A needle guides solder wire to the tip of a soldering iron. This part holds the needle's swivel on an arc plate centred on the tip, so that it can be shifted round the tip and locked.

- Arc plate: face 27 mm beside the tip's plane, 10 mm thick; groove 6.05 wide and 3 mm deep, of 74 mm radius; a 4.5 mm slot runs through its middle for M4 screws from behind
- Swivel: pivots on one M4 screw, parallel to the plate and square to the radius, 16.6 mm from the plate's face; its corners swing on 8.2 mm; its flat end, with the M4 thread, is 8 mm to the rear of the needle's line
- Neighbouring holders leave 10 mm to the front and 20 mm to the rear of that line
- A jammed wire pushes along the needle with up to 32 N
- Near a 450 °C tip
- 150 a year

Two adjustments meet here: the holder slides round the tip, and the swivel turns on the holder. Each needs its own guiding face.

For the slide, a tongue 6 mm wide and 2.8 mm high is milled to the groove's 74 mm radius. It keeps the holder pointing at the tip while the screws are loose. Two M4 threads, 8.4 mm apart, run through tongue and base and lock it.

For the swivel, a cheek 4 mm thick stands at the rear of the base, with a 4.5 mm hole for the pivot screw. The base is 7.5 mm thick, so its face is 9.1 mm from the pivot and the swivel's 8.2 mm corners turn freely.

The block is 20 mm wide and 12 mm high, inside the neighbours' room. It is 6061, which stands the heat near the iron, milled in three set-ups. A 32 N push bends the cheek's root with 32 × 9.1/96 = 3 MPa and, acting 10 mm beside the cheek's middle, twists it with about 6 MPa.

The model, in build123d:

```python
"""Needle holder. Its origin lies in the tip's plane, on the groove's 74 mm radius; x points away from the arc plate, y to the rear and z away from the tip."""

import math
from types import SimpleNamespace as Sizes
from build123d import *

DOWN = (0, 0, -1)
LEFT = (-1, 0, 0)
RIGHT = (1, 0, 0)
FORE = (0, -1, 0)
AFT = (0, 1, 0)
CUT = Mode.SUBTRACT
PITCH = {3: 0.5, 4: 0.7, 5: 0.8, 6: 1, 8: 1.25, 12: 1.75}  # ISO metric coarse
CLEAR = {3: 3.4, 4: 4.5, 5: 5.5, 6: 6.6, 12: 13}  # ISO 273 clearance holes


def grid(across, along):
    return [(a, b) for a in across for b in along]


def both(size, middle=0):
    return (middle - size, middle + size)


RAIL_9 = Sizes(w=9, h=6.5, waist=7.4, pitch=20, sink=3.5, top=10, gap=2, width=20, length=28.9, steel=18.9, along=10, across=15, deep=3)
SLIT = 1.5
CLAMP_LEG = (-17, -9)
ARC_X = CLAMP_LEG[0] - RAIL_9.top
ARC_SLOT_R = 74
HOLDER_T = 12
TONGUE_W = 6
TONGUE_H = 2.8
HOLDERS = {"Iron": Sizes(angle=30, bore=16, half=12, end=18, screws=6), "Microscope": Sizes(angle=-28, bore=12, half=9, end=14, screws=4.2),
           "Needle": Sizes(angle=-12, bore=6, half=8, end=-4, screws=4.2)}
NEEDLE_LEAN = 8
NEEDLE_BACK = -19.5
NEEDLE_CHEEK = 4
HOLES = []  # the hole table: every hole that has been drawn, for the drilling programs


def on_x(x, points):
    return [(x, a, b) for a, b in points]


def facing(points, way):
    """Places whose z points along way."""
    return [Plane(p, z_dir=way).location for p in points]


def block(x, y, z, mode=Mode.ADD):
    with Locations((min(x), min(y), min(z))):
        Box(max(x) - min(x), max(y) - min(y), max(z) - min(z), align=Align.MIN, mode=mode)


def rods(points, way, d, length, mode=Mode.ADD):
    with Locations(*facing(points, way)):
        Cylinder(d / 2, length, align=(Align.CENTER, Align.CENTER, Align.MIN), mode=mode)


def drill(points, way, d, depth, kind="plain", **more):
    """Holes from points along way. Kinds: plain, reamed, bored, tapped, counterbored, countersunk."""
    rods(points, way, d, depth, CUT)
    HOLES.extend(Sizes(at=tuple(p), way=tuple(way), d=d, depth=depth, kind=kind, **more) for p in points)


def tap(points, way, d, depth, blind=False, fine=None):
    pitch = fine or PITCH[d]
    core = round(d - pitch + 0.01, 1)
    drill(points, way, d, depth, "tapped", core=core, pitch=pitch, run=3 * pitch * blind)
    if blind:
        rods(points, way, core, depth + 3 * pitch, CUT)


def band(plane, centre, radius, width):
    with BuildSketch(plane) as shape:
        with Locations(centre):
            Circle(radius + width / 2)
            Circle(radius - width / 2, mode=CUT)
    return shape.sketch


def split_clamp(end, half, z, screw_at, screw):
    """A slit from the bore to the end, and the screw that draws it shut."""
    block((0, end), both(SLIT / 2), z, CUT)
    drill([(screw_at[0], -half, screw_at[1])], AFT, CLEAR[screw], half)
    tap([(screw_at[0], half, screw_at[1])], FORE, screw, half)


NEEDLE_X = -ARC_SLOT_R * math.tan(math.radians(NEEDLE_LEAN))


def holder_screws(h):
    return grid(both(h.screws), (round(math.sqrt(ARC_SLOT_R**2 - h.screws**2) - ARC_SLOT_R, 1),))


name = "Needle"

h, z, tongue = HOLDERS[name], both(HOLDER_T / 2), ARC_X - TONGUE_H
y = (-h.half, h.half + NEEDLE_CHEEK * (name == "Needle"))
with BuildPart() as bar:
    block((tongue, ARC_X), y, z)
    extrude(band(Plane.YZ.offset(ARC_X), (0, -ARC_SLOT_R), ARC_SLOT_R, TONGUE_W), TONGUE_H, dir=LEFT, mode=Mode.INTERSECT)
    block((ARC_X, h.end), y, z)
    if name == "Needle":
        block((NEEDLE_BACK, h.end), both(h.half), z, CUT)
        tap(on_x(tongue, holder_screws(h)), RIGHT, 4, NEEDLE_BACK - tongue)
        drill([(NEEDLE_X, h.half, 0)], AFT, CLEAR[4], NEEDLE_CHEEK)
    else:
        tap(on_x(tongue, holder_screws(h)), RIGHT, 4, 10, blind=True)
        drill([(0, 0, z[1])], DOWN, h.bore, HOLDER_T, "reamed")
        split_clamp(h.end, h.half, z, (h.end - 4.5, 0), 3)

result = bar.part
```
